Up to 16 mL of sample can spill over the upright motor of a benchtop centrifuge, and this part, turning with the plain 3.175 mm shaft at 6000 rpm, must keep it off the motor's bearing and two face screws. Measured up from the motor's boss, the screw heads reach 1.8 mm, at up to 10.4 mm from the axis; a fixed rim round them, 24.6 mm outside, reaches 2.0 mm; the motor's cover outside that rim lies at 1.0 mm and slopes away; and the rotor's 13 mm stem begins at 4.4 mm. Liquid has to land outside the rim, the part goes on over the shaft's free end, and it meets water, detergent and 70% alcohol at 4 to 40 °C; 10,000 a year.

I make an umbrella that grips the shaft by its own stretch, so it needs no groove or screw. It is pressed in NBR, parted at the drip edge. The 2.9 mm bore stretches by 0.275 / 2.9 = 9% on the shaft, along a hub 3.5 mm long.

The roof is 28.5 mm across and falls 0.4 mm towards its edge. A lip hangs from the edge to 0.3 mm below the top of the fixed rim and about 1 mm outside it, so drips land beyond the rim and a level splash meets lip or rim. The lip still clears the cover by 0.7 mm. The roof passes 0.9 mm above the screw heads, and the hub's top stays 0.3 mm below the rotor's stem.

The roof is only about 1 mm thick at its edge, which runs at 628 × 0.01425 = 9 m/s. Spinning stresses it by about 1300 × 9² = 0.1 MPa, little for rubber.

The part in FreeCAD (millimetres):

```python
"""Shaft collar. An umbrella on the shaft: it roofs the motor's bearing and screws, and drips outside the fixed rim round them.
The hub's foot is at z = 0 and stands 0.6 mm above the motor's boss."""

import FreeCAD as App
import Part
from FreeCAD import Vector

COLLAR_D = 28.5
COLLAR_H = 3.5
COLLAR_T = 1
COLLAR_BORE = 2.9
COLLAR_HUB = 6.5

r, edge = COLLAR_D / 2, COLLAR_H - 0.4
points = [(COLLAR_BORE / 2, 0), (COLLAR_HUB / 2, 0), (COLLAR_HUB / 2 + 0.1, edge - COLLAR_T), (r - COLLAR_T - 0.1, edge - COLLAR_T), (r - COLLAR_T, edge - 2 * COLLAR_T),
          (r, edge - 2 * COLLAR_T), (r - 0.1, edge), (COLLAR_BORE / 2, COLLAR_H)]
profile = Part.Face(Part.makePolygon([Vector(x, 0, z) for x, z in points + points[:1]]))
collar = profile.revolve(Vector(0, 0, 0), Vector(0, 0, 1), 360)

result = collar
Part.show(result)
```
